On the left side of a spraying drone's nose, an opening between the frame beam and the nose cover lets spray and rotor wash in; a removable panel must close it. Measure aft from the beam's front end, up from the 3 mm plastic flange lying on the beam, and inboard from the beam's outer face. The cover's lower edge runs from 26 mm up at the front, through 41 mm up at 54 aft, to 82 mm up at its rear end, 106 aft, and lies 19 mm inboard at both ends but 9 mm at about 80 aft. Behind the cover the opening tapers to nothing at about 200 aft. From 5 mm up, the removable tank passes 13 mm inboard at the opening's rear end and further in ahead of it. Flange and beam may be drilled. It lives in full sun, with 8,000 needed yearly.

A thin shaped panel in sun and spray suits injection-moulded ASA, which keeps its colour and strength outdoors and needs no paint.

The panel is a shallow shell with 2 mm walls, open on its inner side. It is 198 mm long and 79 mm high at its peak. Its upper edge follows the cover's, 2 to 3 mm below it, so neither rubs when the cover is lifted. Behind the peak it slopes down to 7 mm at the tail.

Most of the rim lies 12 mm inboard of the beam's face, and the outer face stands 2 mm proud of the beam. The slanted face between them stiffens the shell. A rim 12 mm in throughout would be in line with the cover's side only in the middle: at the front and at the peak the cover lies 7 mm further in, and a gap of about 7 mm would stay open to spray. So the front wall is carried 7 mm further inboard, and the upper wall as far in as the cover's side, to within 1 mm: 7 mm at the front, nothing from 45 to 95 aft, and 7 mm again at the peak. Over the front screw, 32 aft, that is only 2 mm; the wall ends nearly 4 mm short of the screw's axis, and a 6 mm driver still passes from above. The lower wall follows the same line along the flange. At the peak the tank passes nearly 40 mm inboard, well clear of the longer walls.

Two feet, 16 mm wide and 2 mm thick, reach inboard along the flange. Each has a slot open at its inner end, so the panel slides in from outside under two loosened screws. The feet and low screw heads stay beneath the tank's path.

The part in CadQuery (millimetres):

```python
"""Left fairing, placed as on the drone: +x is aft, +z up and +y inboard. The beam's front end is at x = -300, the flange's top at z = 333, the beam's outer face at y = -150."""

import math
import cadquery as cq

DRAFT = 1
ARM_Z = 300
BEAM_H = 60
BEAM_TOP = ARM_Z + BEAM_H / 2
FAIRING_SCREW_X = (-268, -140)
CARRIER_TOP = BEAM_TOP + 3
FAIRING_RIM = [(-300, 333, 0), (-102, 333, 0), (-102, 340, 2), (-194, 413, 5), (-246, 372, 20), (-300, 357, 5)]
FAIRING_FACE = [(-296, 333.5, 0), (-120, 333.5, 0), (-120, 340, 2), (-200, 376, 5), (-246, 363, 20), (-296, 352, 5)]
FAIRING_Y, FAIRING_WALL, FAIRING_SCREW_Y = (131, 143, 152), 2, 132
FAIRING_BACK = 138  # most of the rim; only the front and the peak reach in to 131, where the cover's side lies
FAIRING_CUTS = [[(-302, -130), (-255, -FAIRING_BACK), (-205, -FAIRING_BACK), (-193, -130)],
                [(-190, -130), (-182, -FAIRING_BACK), (-100, -FAIRING_BACK), (-100, -130)]]  # seen from above


def outline(corners, z=0, inset=0, plane="XY"):
    """A closed wire on corners (x, y, radius) that run anticlockwise, drawn in all round by inset."""
    arcs = []
    for before, (x, y, r), after in zip(corners[-1:] + corners, corners, corners[1:] + corners):
        a = cq.Vector(x - before[0], y - before[1]).normalized()
        b = cq.Vector(after[0] - x, after[1] - y).normalized()
        turn = math.atan2(a.cross(b).z, a.dot(b))
        corner = cq.Vector(x, y) + cq.Vector(-a.y - b.y, a.x + b.x) * (inset / (1 + a.dot(b)))
        reach = r and max(r - math.copysign(1, turn) * inset, 0.3) * math.tan(abs(turn) / 2)
        arcs.append((corner - a * reach, corner + b * reach))
    first = arcs[0][1]
    wire = cq.Workplane(plane).workplane(offset=z).moveTo(first.x, first.y)
    for start, end in arcs[1:] + arcs[:1]:
        wire = wire.lineTo(start.x, start.y)
        if (end - start).Length:
            wire = wire.tangentArcPoint((end.x, end.y), relative=False)
    return wire.close()


SIDE_VIEW = "XZ"  # x and z as drawn; heights run toward -y


def fairing_body(wall=0):
    rim, crease, face = FAIRING_Y
    sections = [
        outline(FAIRING_RIM, rim, wall, SIDE_VIEW),
        outline(FAIRING_RIM, crease - wall * 0.8, wall + 0.2, SIDE_VIEW),
        outline(FAIRING_FACE, face - wall, wall, SIDE_VIEW),
    ]
    return cq.Workplane(obj=cq.Solid.makeLoft([section.val() for section in sections], True))


rim, screw = FAIRING_BACK, -FAIRING_SCREW_Y
fairing = fairing_body().cut(fairing_body(FAIRING_WALL))

for cut in FAIRING_CUTS:  # the rim follows the cover's side
    fairing = fairing.cut(
        cq.Workplane("XY", origin=(0, 0, CARRIER_TOP - 1)).polyline(cut).close().extrude(415 - (CARRIER_TOP - 1))
    )

for x in FAIRING_SCREW_X:  # forked feet
    foot = (
        cq.Workplane("ZX", origin=(x, -rim, CARRIER_TOP + FAIRING_WALL / 2))
        .rect(FAIRING_WALL, 16)
        .extrude(11, taper=DRAFT / 2)
    )
    fork = outline(
        [(x - 1.95, screw - 2, 1.9), (x + 1.95, screw - 2, 1.9), (x + 2.2, screw + 6, 0), (x - 2.2, screw + 6, 0)],
        CARRIER_TOP,
    ).extrude(FAIRING_WALL)
    fairing = fairing.union(foot).cut(fork)

result = fairing
```
